This cover closes a camera quadcopter's body and forms the inner arcs of its four ducts. Datum: ground midway between the rotors, nose −y, z up, mm.
- Base frame: seam z 23.8, floor z 19.4; 1.7 screws from below at (±38, 0), (±21, 60.5), and (±16.9, −56.5) through 1.1 ears.
- Ducts: radius 32.4 about (±52, ±38), from z 18.4, in openings of radius 33.85 in the frame's floor. Light rings on the frame form the outer arcs: at the rear left (+x, +y) from −96° to 127°, counted from +x toward +y, and mirrored for the others.
- Camera unit: 23.4 wide, back to y −50.3. Pressed-on pieces end at x ±14.4, y −64.5, and x 14.4, y −41.5, all z 29; they mustn't creep outward.
- Key board: top z 37.8, 1.4 screws at (0, −35.6), (0, −6.8); lamps at x ±5.3, y −32.3 and −22.4.
- Keys: 12×7 at y −43.1, flange top z 44.7; round 10.6, +x tab 1.2, at y 2.5, flange top z 43.1.
- Panel 21.4×35×1.1 at y −30.7; badge 14.6×6×0.25 at y 64.2.
- Battery: top z 21.1, enters from the tail.
- Height limit: z 55.

The key board sets the height, so the back peaks at z 48.9 over it and falls to about 30 at the tail. I mould the shell in ABS: no hot part touches it, and it shows on top. The back is 1.1 mm thick and the flat webs toward the ducts 1.35, so that they fill.

The duct arcs hang as 1.2 mm skirts and flare at the top to lead the air in. All screws enter 3.6 mm bosses from below, so the top stays clean. The two nose bosses end on the liner's ears and clamp them.

Three ribs hang 0.3 mm outside the pressed-on drive pieces. These can't work loose, yet turn freely.

Panel and badge lie in recesses. Under the panel, four 3.6 mm wells bring up the lamps' light. Collars round the key holes stop the flanges with 0.3 mm of free lift, so no switch is held down. Two ramped ribs at the tail lead the battery in.

CAD program (build123d, mm):

```python
"""Upper shell."""

import math
from functools import cache
from build123d import *

DRAFT = 1
SLIM_DRAFT = 0.6  # ribs, bosses and bores
WALL = 1.0
PLAY = 0.1
ROTOR_X, ROTOR_Y = 52, 38
CORNERS = {"front left": (1, -1), "front right": (-1, -1), "rear right": (-1, 1), "rear left": (1, 1)}
BORE_R, RING_R = 32.4, 39.3
DECK_Z = 18.4
SEAM_Z = 23.8
RING_TOP = 25
WEB_TOP = 25.15
FLOOR_Z = DECK_Z + WALL
RING_FROM, RING_TO = -96, 127  # the lit arc of the rear left ring, from the waist round to the tail
BACK = [
    (-80, 38.2, 13.8, 19.4, 25.2, 0.7, 1, 0.7),
    (-72, 42.0, 13.7, 19.4, 25.2, 0.7, 1, 0.7),
    (-62, 45.0, 13.6, 19.2, 25.2, 0.7, 1, 0.7),
    (-50, 47.3, 13.5, 19.1, 25.2, 0.8, 1, 0.7),
    (-36, 48.7, 13.4, 19.4, 25.2, 0.9, 1, 0.7),
    (-28, 48.9, 13.3, 18.6, 27, -0.4, 1.5, 0.7),
    (-14, 48.4, 13.3, 19.0, 29.5, -0.6, 3, 0.7),
    (2, 46.3, 13.3, 19.4, 30.5, -0.5, 3.5, 0.7),
    (20, 43.1, 13.2, 19.0, 29, -0.4, 3, 0.7),
    (40, 38.9, 13.1, 18.2, 26.3, -0.2, 1.4, 0.6),
    (60, 34.0, 13.0, 17.1, 25.2, 0.2, 0.9, 0.4),
    (76, 29.7, 12.9, 16.3, 25.2, 0.2, 0.7, 0.4),
]
SECTION_STEP, BACK_EDGE, BACK_WALL, WEB_WALL, SKIRT_WALL, WING_X = 4, 1.4, 1.1, 1.45, 1.2, 49
NOSE = [(19.5, -72), (22, -75.8), (25, -77.8), (28, -78.5), (32, -78.2), (36, -76.8), (40, -73.8), (44, -68.5), (48, -62)]  # z, y of the cheek's tip
CHEEK_X, CHEEK_TIP_X, CHEEK_Y, CHEEK_WIDEST_Z = 19.4, 15.0, -52, 27
TAIL = [(SEAM_Z, 0), (27, 0.2), (30, 0.9), (34, 3)]  # z, how far the tail has drawn in
TAIL_X, TAIL_Y, WEB_REAR_Y = 16.7, 74, 66.5
OPENING_X = 11.7
OPENING_Y = -50.3
OPENING_R = 4.2
PANEL_W, PANEL_L, PANEL_Y, PANEL_R, PANEL_T, PANEL_FLOOR = 21.4, 35, -30.7, 4.5, 1.1, 1.4
PANEL_KEY_W, PANEL_KEY_L, PANEL_KEY_Y, PANEL_KEY_R, PANEL_COLLAR_Z = 12, 7, -43.1, 1.8, 45
POWER_KEY_D, POWER_KEY_Y, POWER_COLLAR_Z = 10.6, 2.5, 43.4
KEY_PLAY = 0.2
KEY_TAB = 1.2
COLLAR = 1.65
BADGE_W = 14.6
BADGE_L = 6
BADGE_Y = 64.2
BADGE_R = 2
LAMPS = [(side * 5.3, y) for side in (-1, 1) for y in (-32.3, -22.4)]
LAMP_D = 3.6  # light wells under the panel's icons
GUIDE_X, GUIDE_YS = 6, (60, 63, 71.8)  # ribs that lead the battery in from the tail: their end, the ramp's foot and its top
PILOT_D = 1.35
BOSS_D = 3.6
SMALL_PILOT_D = 1.1
NOSE_SCREWS, EAR_T = [(side * 16.9, -56.5) for side in (-1, 1)], 1.1
SHELL_SCREWS = [(side * x, y) for x, y in ((38, 0), (21, 60.5)) for side in (-1, 1)]
BELLY_Z = 7.5
HOOK_PLAY = 0.2
PIVOT_Y, PIVOT_Z = -64.5, 29
MODULE = 0.5
PINION_TEETH = 18
IDLER_TEETH = 28
GEAR_X = 12.1
GEAR_W = 2.3
KEEPER_GAP = 0.3
KEEPER_T = 1.3
GEAR_STEP = MODULE * (PINION_TEETH + IDLER_TEETH) / 2
SERVO_Y = PIVOT_Y + 2 * GEAR_STEP
PACK_Z = BELLY_Z + WALL
PACK_H = 12.6
PACK_TOP = PACK_Z + PACK_H
BOARD_T = 0.8
KEY_BOARD_Z = 37
KEY_BOARD_SCREWS = [(0, -35.6), (0, -6.8)]


def lean(height, angle=DRAFT):
    return abs(height) * math.tan(math.radians(angle))


def polar(r, angle, about=(0, 0)):
    return about[0] + r * math.cos(math.radians(angle)), about[1] + r * math.sin(math.radians(angle))


def rotor_centres():
    return [(side * ROTOR_X, end * ROTOR_Y) for side, end in CORNERS.values()]


def smooth(rows, at):
    """The row at this place, on curves that pass through the given rows and never overshoot them."""
    rates = [[(v - u) / (b[0] - a[0]) for u, v in zip(a, b)] for a, b in zip(rows, rows[1:])]
    slopes = [rates[0], *([2 * p * q / (p + q) if p * q > 0 else 0 for p, q in zip(a, b)] for a, b in zip(rates, rates[1:])), rates[-1]]
    k = max([0] + [i for i, row in enumerate(rows[:-1]) if row[0] <= at])
    step = rows[k + 1][0] - rows[k][0]
    t = (at - rows[k][0]) / step
    return [(1 + 2 * t) * (1 - t) ** 2 * a + t * (1 - t) ** 2 * step * p + t * t * (3 - 2 * t) * b + t * t * (t - 1) * step * q
            for a, b, p, q in zip(rows[k], rows[k + 1], slopes[k], slopes[k + 1])][1:]


def profile(*steps):
    """A closed face in the XY plane. A step is a corner, or a list [control point, end] for a blend to that end."""
    edges, here = [], Vector(steps[0])
    for step in (*steps[1:], steps[0]):
        points = [Vector(p) for p in (step if isinstance(step, list) else [step])]
        if (points[-1] - here).length > 1e-6:
            edges.append(Edge.make_bezier(here, *points) if len(points) > 1 else Edge.make_line(here, points[0]))
        here = points[-1]
    return Face(Wire(edges))


def both_sides(*steps, across=None):
    """A profile from its +x half and the mirror image of that; across is the control point of a blend between the last two ends."""
    ends = [step[-1] if isinstance(step, list) else step for step in steps]
    flip = lambda p: (-Vector(p).X, Vector(p).Y)
    back = [[flip(step[0]), flip(end)] if isinstance(step, list) else flip(end) for step, end in zip(steps[:0:-1], ends[-2::-1])]
    return profile(*steps, [across, flip(ends[-1])] if across else flip(ends[-1]), *back)


def level(z, face):
    return face.moved(Location((0, 0, z)))


def prism(face, z0, z1):
    return Solid.extrude(level(z0, face), (0, 0, z1 - z0))


def turned(*steps, start=0, span=360):
    """The profile (radius, z) revolved about z."""
    return Solid.revolve(Plane.XZ * profile(*steps), span, Axis.Z).rotate(Axis.Z, start)


def pin(d, tip, root, at=(0, 0), angle=SLIM_DRAFT):
    """A round boss or core pin along z, d across at its tip and drafted wider toward its root."""
    plane = Plane((*at, tip), z_dir=(0, 0, 1 if root > tip else -1))
    return Solid.make_cone(d / 2, d / 2 + lean(root - tip, angle), abs(root - tip), plane)


def rounded(w, l, r=0, at=(0, 0)):
    with BuildSketch() as sketch:
        with Locations(at):
            RectangleRounded(w, l, r) if r else Rectangle(w, l)
    return sketch.face()


def rib(w, l, tip, root, at=(0, 0), r=0, angle=SLIM_DRAFT):
    """A block along z, w x l at its tip and drafted wider toward its root."""
    grow = lean(root - tip, angle)
    return Solid.make_loft([level(tip, rounded(w, l, r, at)).outer_wire(), level(root, rounded(w + 2 * grow, l + 2 * grow, r and r + grow, at)).outer_wire()], ruled=True)


def block(x0, x1, y0, y1, z0, z1):
    return Solid.make_box(abs(x1 - x0), abs(y1 - y0), abs(z1 - z0), Plane((min(x0, x1), min(y0, y1), min(z0, z1))))


def lofted(faces, ruled=False):
    return Solid.make_loft([face.outer_wire() for face in faces], ruled)


def across(shape, y=0, z=0):
    """Lays a shape that was drawn along z along x instead, with its axis through (y, z)."""
    return shape.moved(Plane.YZ.location).moved(Location((0, y, z)))


def at_rotors(shape):
    return [shape.moved(Location(centre)) for centre in rotor_centres()]


def pair(shape):
    return [shape, shape.mirror(Plane.YZ)]


def four(shape):
    return pair(shape) + pair(shape.mirror(Plane.XZ))


def back_z(y):
    return smooth(BACK, y)[0]


def back_section(y, depth):
    """Back, flanks and webs across the craft at y; depth 0 is the outside, 1 the inside of the wall."""
    top, half, foot_x, foot_z, bulge, blend, crown = smooth(BACK, y)
    top -= depth * BACK_WALL
    edge = Vector(half - 0.8 * depth, top - crown)
    steep = (foot_z - WEB_TOP) / 12  # a sloping web needs less height for the same wall
    foot = Vector(foot_x - 0.9 * depth, foot_z - (WEB_WALL - steep) * depth)
    tip = Vector(WING_X, WEB_TOP - WEB_WALL * depth)
    waist = (edge + foot) / 2 + Vector(2 * bulge, 0)
    sag = Vector(foot.X + 13, tip.Y)
    toward = lambda a, b, far: tuple(a + (b - a).normalized() * far)[:2]
    crest = Vector(0, top + crown)
    shoulder = toward(edge, crest, BACK_EDGE)
    face = both_sides((WING_X, DECK_Z - 2), tuple(tip)[:2], [sag, toward(foot, sag, blend)], [foot, toward(foot, waist, blend)],
                      [waist, toward(edge, waist, BACK_EDGE)], [edge, shoulder], across=(0, 2 * top - shoulder[1]))
    return Plane.XZ.offset(-y) * face


@cache
def back_body(depth=0):
    return lofted([back_section(y, depth) for y in range(BACK[0][0], BACK[-1][0] + 1, SECTION_STEP)])


def back_layer(y0, y1, low, high, half=12):
    """A layer that follows the back from y0 to y1, between two heights above it."""
    faces = []
    for k in range(7):
        y = y0 + (y1 - y0) * k / 6
        top, width, *_, crown = smooth(BACK, y)
        fall = crown * (half / width) ** 2
        faces.append(Plane.XZ.offset(-y) * profile((half, top + low - fall), (half, top + high - fall), [(0, top + high + fall), (-half, top + high - fall)],
                                                   (-half, top + low - fall), [(0, top + low + fall), (half, top + low - fall)]))
    return lofted(faces)


def cheek_outline(tip_y, inset):
    side, tip_x = CHEEK_X - inset, CHEEK_TIP_X - inset
    crease = max(-64.5, tip_y + 5)
    return both_sides((side, CHEEK_Y), (side, crease), (tip_x + 0.3, tip_y + 1.6), [(tip_x - 0.2, tip_y), (tip_x - 2.6, tip_y)])


@cache
def nose_body():
    heights = [NOSE[0][0] + (NOSE[-1][0] - NOSE[0][0]) * k / 11 for k in range(12)]
    return lofted([level(z, cheek_outline(smooth(NOSE, z)[0], 0.009 * (z - CHEEK_WIDEST_Z) ** 2)) for z in heights])


def cheek_room(inset=0):
    """The room in the nose; it narrows upward."""
    outline = lambda less, tip: both_sides((17.8 - less, CHEEK_Y + 2), (17.8 - less, -61), (16.9 - less, -65.5 + less), (13.6 - less, tip + less))
    return lofted([level(z, outline(inset + less, tip)) for z, less, tip in ((DECK_Z - 3, -0.05, -74), (35, 0.2, -74), (42, 0.3, -69), (50, 0.4, -67))], ruled=True)


def tail_outline(inset, front=58):
    side, end = TAIL_X - inset, TAIL_Y - inset
    return both_sides((side, front), (side, WEB_REAR_Y - inset), [(side - 0.3, end - 2.2), (side - 5.7, end - 1.2)], across=(0, end + 1.2))


def web_outline():
    """The webs between fuselage and rings, up to the seams with the light rings."""
    rear, front = (ROTOR_X, ROTOR_Y), (ROTOR_X, -ROTOR_Y)
    waist = (ROTOR_X + ROTOR_Y / math.tan(math.radians(-RING_FROM)), 0)
    tangent = lambda angle, centre: polar(RING_R / math.cos(math.radians(3)), angle, centre)
    return both_sides((17.5, -64.6), [(21.6, -62.4), polar(RING_R, -RING_TO - 6, front)], [tangent(-RING_TO - 3, front), polar(RING_R, -RING_TO, front)],
                      front, waist, rear, polar(RING_R, RING_TO, rear), [(22.5, 65), (TAIL_X - 1, WEB_REAR_Y + 1)])


def bore(wall=0.0, low=DECK_Z - 4):
    """The duct through the shell, opening upward; with a wall, the outside of its skirt."""
    r = BORE_R + wall
    return turned((0, low), (r - 0.4, low), (r + 0.25, 20.5), [(r + 0.5, 22.6), (r + 1.3, 24.4 - 0.3 * wall)], [(r + 1.65, 25.2 - 0.3 * wall), (r + 1.7, 26.3)], (r + 1.95, 36), (0, 36))


@cache
def shell_hull():
    skirt = turned((BORE_R - 1, DECK_Z), (BORE_R + 2.9, DECK_Z), (BORE_R + 2.9, SEAM_Z + 0.5), (BORE_R - 1, SEAM_Z + 0.5), start=RING_TO + 0.3, span=359.4 + RING_FROM - RING_TO)
    with BuildPart() as plan:
        add(prism(web_outline(), SEAM_Z, 52))
        add(four(skirt.moved(Location((ROTOR_X, ROTOR_Y)))))
        add(nose_body())
        add(lofted([level(z, tail_outline(inset)) for z, inset in TAIL]))
    with BuildPart() as hull:
        add(back_body())
        add(plan.part, mode=Mode.INTERSECT)
        add(at_rotors(bore()), mode=Mode.SUBTRACT)
    return hull.part


@cache
def shell_room(depth=1):
    with BuildPart() as end_walls:
        add(block(-CHEEK_X - PLAY, CHEEK_X + PLAY, -90, CHEEK_Y + PLAY, 16, 49))
        add(block(-TAIL_X - 0.6, TAIL_X + 0.6, WEB_REAR_Y - 1.5, 90, 16, 49))
        add(cheek_room(depth - 1), mode=Mode.SUBTRACT)
        add(lofted([level(z, tail_outline(depth * inset)) for z, inset in ((15, 1), (24, 1.3), (35, 2.8))], ruled=True), mode=Mode.SUBTRACT)
    with BuildPart() as room:
        add(back_body(depth))
        add(end_walls.part, mode=Mode.SUBTRACT)
        add(at_rotors(bore(SKIRT_WALL * depth)), mode=Mode.SUBTRACT)
    return room.part


def nose_opening():
    outline = lambda more: rounded(2 * (OPENING_X + more), 40, OPENING_R + more, (0, OPENING_Y + more - 20))
    return lofted([level(z, outline(PLAY + lean(z - CHEEK_WIDEST_Z, SLIM_DRAFT))) for z in (15, CHEEK_WIDEST_Z, 52)], ruled=True)


def panel_layer(low, high, more=0):
    layer = back_layer(PANEL_Y - PANEL_L / 2 - 2, PANEL_Y + PANEL_L / 2 + 2, low, high, 12.4)
    return layer & prism(rounded(PANEL_W + 2 * more, PANEL_L + 2 * more, PANEL_R + more, (0, PANEL_Y)), 40, 55)


def badge_plane():
    """The floor of the badge's recess."""
    slope = (back_z(BADGE_Y + 1) - back_z(BADGE_Y - 1)) / 2
    return Plane((0, BADGE_Y, back_z(BADGE_Y) - 0.3), x_dir=(1, 0, 0), z_dir=(0, -slope, 1))


def panel_key_hole():
    return rib(PANEL_KEY_W + 2 * KEY_PLAY, PANEL_KEY_L + 2 * KEY_PLAY, 52, 42, (0, PANEL_KEY_Y), PANEL_KEY_R + KEY_PLAY)


def power_key_hole():
    return pin(POWER_KEY_D + 2 * KEY_PLAY, 48, 41, (0, POWER_KEY_Y))


def keeper(side, face_x, y, width):
    """A rib that hangs beside the outer face of a pressed piece of the tilt drive, with a lead-in at its tip."""
    near, tip = face_x + KEEPER_GAP, PIVOT_Z - 3
    lead_in = profile((side * (near - 1), tip - 1), (side * (near + 1.2), tip - 1), (side * (near - 1), tip + 3.4))
    return rib(width, KEEPER_T, tip, 46, (side * (near + width / 2), y)) - Plane.XZ.offset(-y) * prism(lead_in, -KEEPER_T, KEEPER_T)


def pack_guides():
    end, foot, top = GUIDE_YS
    low = PACK_TOP + HOOK_PLAY + PLAY
    side = profile((end - 0.3, 40), (end, low), (foot, low), (top, SEAM_Z + 0.05), (top + 1, SEAM_Z + 0.05), (top + 1, SEAM_Z + 2), (top - 3, 40))
    return pair((rib(1.2, 30, low - 1, 41, (GUIDE_X, foot)) & across(prism(side, 0, TAIL_X))) & back_body(0.5))


board_top = KEY_BOARD_Z + BOARD_T
with BuildPart() as nose_bosses:
    add([pin(BOSS_D, FLOOR_Z + EAR_T, 40, at) for at in NOSE_SCREWS])
    add([keeper(1, GEAR_X + GEAR_W, PIVOT_Y + 1.6, 4), keeper(-1, GEAR_X + GEAR_W, PIVOT_Y - 2, 4)])
    add(back_body(0.5), mode=Mode.INTERSECT)
    add(cheek_room(-0.5), mode=Mode.INTERSECT)
with BuildPart() as shell:
    add(shell_hull())
    add(shell_room(), mode=Mode.SUBTRACT)
    add(nose_opening(), mode=Mode.SUBTRACT)
    # Bosses for the frame and the key board, key collars and light wells
    add(nose_bosses.part)
    add(keeper(1, GEAR_X + GEAR_W, SERVO_Y + 2.5, 2.4) & back_body(0.5))
    add(pack_guides())
    add(panel_layer(-PANEL_T - PANEL_FLOOR, -0.6, PLAY + WALL))
    add(badge_plane() * prism(rounded(BADGE_W + 2, BADGE_L + 2, BADGE_R + 1), -BACK_WALL, -0.6))
    add([pin(BOSS_D, FLOOR_Z, RING_TOP - 0.3 + 0.7 * (y == 0), (x, y)) for x, y in SHELL_SCREWS])
    add([pin(BOSS_D, board_top, back_z(y) - 0.7, (x, y)) for x, y in KEY_BOARD_SCREWS])
    add([pin(LAMP_D + 2 * SKIRT_WALL, board_top + 3, back_z(y) - 1.5, (x, y)) for x, y in LAMPS])
    add(rib(PANEL_KEY_W + 2 * COLLAR, PANEL_KEY_L + 2 * COLLAR, PANEL_COLLAR_Z, back_z(PANEL_KEY_Y) - 1.2, (0, PANEL_KEY_Y), PANEL_KEY_R + COLLAR))
    add(pin(POWER_KEY_D + 2 * COLLAR, POWER_COLLAR_Z, 48, (0, POWER_KEY_Y)) & back_layer(-6, 11, -8, -0.6))
    add([pin(PILOT_D, 26.5, DECK_Z, at) for at in NOSE_SCREWS], mode=Mode.SUBTRACT)
    add([pin(PILOT_D, RING_TOP - WALL, DECK_Z, at) for at in SHELL_SCREWS], mode=Mode.SUBTRACT)
    add([pin(SMALL_PILOT_D, board_top + 7.5, board_top - 1, at) for at in KEY_BOARD_SCREWS], mode=Mode.SUBTRACT)
    add([pin(LAMP_D, 50, board_top, at) for at in LAMPS], mode=Mode.SUBTRACT)
    # Recesses for the panel and the badge, holes for the keys
    add(panel_layer(-PANEL_T - 0.05, 2, PLAY), mode=Mode.SUBTRACT)
    add([panel_key_hole(), power_key_hole()], mode=Mode.SUBTRACT)
    add(rib(3, KEY_TAB + 2 * PLAY, POWER_COLLAR_Z + KEY_TAB, POWER_COLLAR_Z - 1, (POWER_KEY_D / 2 + 0.7, POWER_KEY_Y)), mode=Mode.SUBTRACT)
    add(badge_plane() * prism(rounded(BADGE_W + 0.3, BADGE_L + 0.3, BADGE_R + 0.15), 0, 2), mode=Mode.SUBTRACT)

result = shell.part
```
